A woven glass-fibre seal closes the joint between the two halves of an oven chamber. Its flat tail is riveted under a flange of the upper half. Between rivets the tail would sag, so something has to hold it flat over its full length.

The flange is stainless 304, 936 mm long. The tail lies along its outer edge, 10 wide and 1 thick. Directly inside the tail begins the seal's hollow bulb, which must stay free to be squeezed.

The 2 mm rivets stand 5 mm in from the flange's edge, at 66, 198, 330 and 462 mm either way from the middle. Their heads are 3.5 across and 1.2 high.

With the chamber shut, the lower half's flange is 8 mm below the upper one, give or take 1.5. Nothing on the tail may touch it.

The joint heats from 20 to 300 °C every day, in flux vapour. There is one seal along each side, so we need 800 a year.

Rivet heads alone would pinch the cloth at eight spots, 132 mm apart. A continuous flat strip under the tail spreads their grip.

It is stainless 304, like the flange, so both grow alike. Mild steel would lag behind by 5e-6 x 936 x 280 = 1.3 mm over the length, and would pull at the rivets every day.

The strip is 936 long and 10 wide, exactly the tail's size. Any wider, it would press into the bulb. Its corners are rounded to 2 mm.

It is only 0.5 thick, because the joint has little height to give. Tail, strip and rivet head take 1 + 0.5 + 1.2 = 2.7 mm. At the narrowest gap of 6.5 that still leaves 3.8 mm to the lower flange.

Eight holes of 2.1 mm fit the rivets closely. The outline and holes are laser-cut, and the strip needs no folding or coating.

CAD program (build123d, mm):

```python
"""Seal strip. Holds the seal's tail flat under the liner's flange."""

from build123d import *

PLATE = 5
LINER_L = 936
SEAL_TAIL = 10
SEAL_STRIP_T = 0.5
SEAL_RIVETS = [(132 * (k - 3.5), -SEAL_TAIL / 2) for k in range(8)]  # from the edge of the liner's flange
RIVET_HOLE = 2.1


def pad(size, z0, z1, radius=0, points=((0, 0),), plane=Plane.XY, mode=Mode.ADD):
    """Rectangles on the plane, extruded from z0 to z1."""
    with BuildSketch(plane.offset(z0)) as outline:
        with Locations(*points):
            if radius:
                RectangleRounded(*size, radius)
            else:
                Rectangle(*size)
    extrude(outline.sketch, z1 - z0, dir=plane.z_dir, mode=mode)


def boss(d, z0, z1, points=((0, 0),), plane=Plane.XY, mode=Mode.ADD):
    """Circles on the plane, extruded from z0 to z1."""
    with BuildSketch(plane.offset(z0)) as outline:
        with Locations(*points):
            Circle(d / 2)
    extrude(outline.sketch, z1 - z0, dir=plane.z_dir, mode=mode)


def pierce(plane, points, d, depth=PLATE):
    boss(d, -depth, depth, points, plane, Mode.SUBTRACT)


with BuildPart() as strip:
    pad((LINER_L, SEAL_TAIL), 0, SEAL_STRIP_T, 2, [(0, -SEAL_TAIL / 2)])
    pierce(Plane.XY, SEAL_RIVETS, RIVET_HOLE)

result = strip.part
```
